Fitters reach a motor's power wiring through a sloping opening; this lid closes it. Datum: the lower edge of the joint face. u runs up the slope, x across from the middle, w square out of the face.

The joint face is 49 wide and 94.7 long, and rises at 41 degrees from the connector's foot, which lies 4.5 below the datum edge. The opening is 40 wide, from u 4.6 to 84. M3 threads, 9 deep, lie at x ±20.5, u 40, on the edge of the opening. A 1.5 mm foam gasket passes inside them and wants a third's squeeze.

Stiff 4.4 mm leads arch out to w 18 near u 37. Nothing may stand more than 75 above the foot. The lid must be earthed through its contact with the base. Coolant splash, about 110 C. 3,000 a year.

The leads need depth only in the middle, and the screws need a low seat at the sides. So the lid is a rim 8 mm thick with a narrower hood on it, 35.6 wide with 2.5 mm walls. The hollow follows the hood and clears the arched leads. The highest point is 68 above the foot.

The screw heads sit 8 above the joint, in pockets cut into the hood's flanks. M3 x 16 screws then reach 8 mm into the base.

A recess 1 mm deep holds the gasket and stops it at a third's squeeze. Outside it a rim 1.4 wide along the sides closes metal to metal, which also earths the lid.

Everything draws square to the joint face, so a simple two-part die in A380 makes it, with 3.3 degrees of draft on the hood. The screw holes are cast. Only the joint face is milled, and it stays unpainted.

The part in OpenSCAD (millimetres):

```openscad
// Connector lid.

$fn = 96;
eps = 0.01;

STOCK = 0.5;  // machining stock on the die castings
SCREW_CLEARANCE = 3.4;
GASKET_RECESS = 1;
FOOT = 49;
SPLIT_ANGLE = 41;
SPLIT_START = 4.5;
NOSE_Y = 47;
BASE_WALL = 4.5;
LID_SEAT = 8;
LID_TOP = 68;
LID_WALL = 2.5;
HOOD = [[-23.8, 15], [-22.8, 55, 1], [-11, 66, 1], [37, 67]];
HOOD_W = 35.6;
HOOD_DRAFT = 3.3;
HOOD_FIELD = [24, 4, 0.4];  // sunk into the hood's facet
LID_SCREW_X = 20.5;
LID_SCREW_UP = 40;
SPLIT_L = (NOSE_Y + FOOT / 2) / cos(SPLIT_ANGLE);

function slope(length, angle) = length * tan(angle);

LID_SCREWS = [[-LID_SCREW_X, LID_SCREW_UP], [LID_SCREW_X, LID_SCREW_UP]];

// Height over the foot of the connector's joint face, or of a plane above it.
function split_height(y, above = 0) =
    SPLIT_START + slope(y + FOOT / 2, SPLIT_ANGLE) + above / cos(SPLIT_ANGLE);

function split_reach(z, above = 0) =
    (z - split_height(0, above)) / slope(1, SPLIT_ANGLE);

function xy(p) = [p[0], p[1]];
function unit(v) = v / norm(v);

// The points of one corner: itself, or an arc where it has a radius.
function corner(before, p, after, steps = 24) =
    len(p) < 3 ? [p] :
    let (
        back = unit(xy(before) - xy(p)),
        ahead = unit(xy(after) - xy(p)),
        half = acos(back * ahead) / 2,
        inward = unit(back + ahead),
        centre = xy(p) + inward * p[2] / sin(half),
        middle = atan2(-inward[1], -inward[0]),
        sweep = (180 - 2 * half) * sign(cross(ahead, back))
    )
    [for (i = [0:steps])
        let (a = middle + sweep * (i / steps - 0.5))
        centre + p[2] * [cos(a), sin(a)]];

// A profile through corners [x, y], or [x, y, radius] where they are rounded.
module outline(points) {
    n = len(points);
    polygon([for (k = [0:n - 1])
        each corner(points[(k + n - 1) % n], points[k], points[(k + 1) % n])]);
}

// Round pegs, d across at z0, narrowing toward z1; lead lengthens them behind z0.
module pegs(places, d, z0, z1, draft = 0, lead = 0) {
    length = abs(z1 - z0);
    for (p = places)
        translate([p[0], p[1], z0])
            rotate([z1 < z0 ? 180 : 0, 0, 0])
                translate([0, 0, -lead])
                    cylinder(h = length + lead,
                             r1 = d / 2 + slope(lead, draft),
                             r2 = d / 2 - slope(length, draft));
}

// Places the foot's frame in the lid's, which lies on the joint face.
module from_foot() {
    rotate([-SPLIT_ANGLE, 0, 0])
        translate([0, FOOT / 2, -SPLIT_START])
            children();
}

BASE_ROOM_START = -FOOT / 2 + BASE_WALL - 1;  // where the opening starts

// A slab along the slope, this wide at z0 and narrowing toward z1.
module drafted(width, z0, z1, angle) {
    narrow = width / 2 - slope(abs(z1 - z0), angle);
    rotate([90, 0, 0])
        linear_extrude(height = 4 * SPLIT_L, center = true)
            polygon([[-width / 2, z0], [width / 2, z0], [narrow, z1], [-narrow, z1]]);
}

// A side profile in the foot's y and z, cut to a drafted width.
module side_view(points, width, z0, z1, angle) {
    intersection() {
        from_foot()
            rotate([90, 0, 90])
                linear_extrude(height = 2 * FOOT, center = true)
                    outline(points);
        drafted(width, z0, z1, angle);
    }
}

LID_RECESS = [FOOT / 2 - 1.4, 2.3, SPLIT_L - 1.5];  // half its width, its start and its end up the slope
LID_ROOM = [
    [BASE_ROOM_START, split_height(BASE_ROOM_START, -1)],
    [HOOD[1][0] + LID_WALL, HOOD[1][1] - 1, 1],
    [HOOD[2][0] + 1, HOOD[2][1] - LID_WALL, 1],
    [split_reach(HOOD[3][1] - LID_WALL, -1), HOOD[3][1] - LID_WALL]
];

// The hollow of the hood, over the gasket's recess.
module lid_room() {
    r = 1;
    side_view(LID_ROOM, HOOD_W - 2 * LID_WALL + 1, -2, 60, HOOD_DRAFT);
    hull()
        pegs([for (x = [-1, 1] * (LID_RECESS[0] - r), y = [LID_RECESS[1] + r, LID_RECESS[2] - r]) [x, y]],
             2 * r, GASKET_RECESS, -STOCK - eps, -2);
}

// The shallow field in the hood's sloping facet.
module hood_field() {
    r = 1;
    a = HOOD[1];
    b = HOOD[2];
    from_foot()
        translate([0, (a[0] + b[0]) / 2, (a[1] + b[1]) / 2])
            rotate([atan2(b[1] - a[1], b[0] - a[0]), 0, 0])
                hull()
                    pegs([for (x = [-1, 1], y = [-1, 1]) [x * (HOOD_FIELD[0] / 2 - r), y * (HOOD_FIELD[1] / 2 - r)]],
                         2 * r, 0, -HOOD_FIELD[2], 15, eps);
}

module lid_casting() {
    front = -FOOT / 2;
    under = -STOCK;
    rim = [
        [front, split_height(front, under - eps)],
        [split_reach(LID_TOP, under - eps), LID_TOP],
        [split_reach(LID_TOP, LID_SEAT), LID_TOP, 1],
        [front, split_height(front, LID_SEAT), 1]
    ];
    difference() {
        union() {
            side_view(rim, FOOT, under, 50, 1.5);
            // the hood, with room for the screw heads
            difference() {
                side_view(HOOD, HOOD_W + 0.2, LID_SEAT - 2, 60, HOOD_DRAFT);
                pegs(LID_SCREWS, 6.8, LID_SEAT, 40, -1.5, eps);
            }
        }
        lid_room();
        hood_field();
        pegs(LID_SCREWS, SCREW_CLEARANCE + 0.7, LID_SEAT, under - eps, 2.5, eps);
    }
}

difference() {
    lid_casting();
    // the joint face, machined flat
    translate([-FOOT, -SPLIT_L, -1])
        cube([2 * FOOT, 3 * SPLIT_L, 1]);
}
```
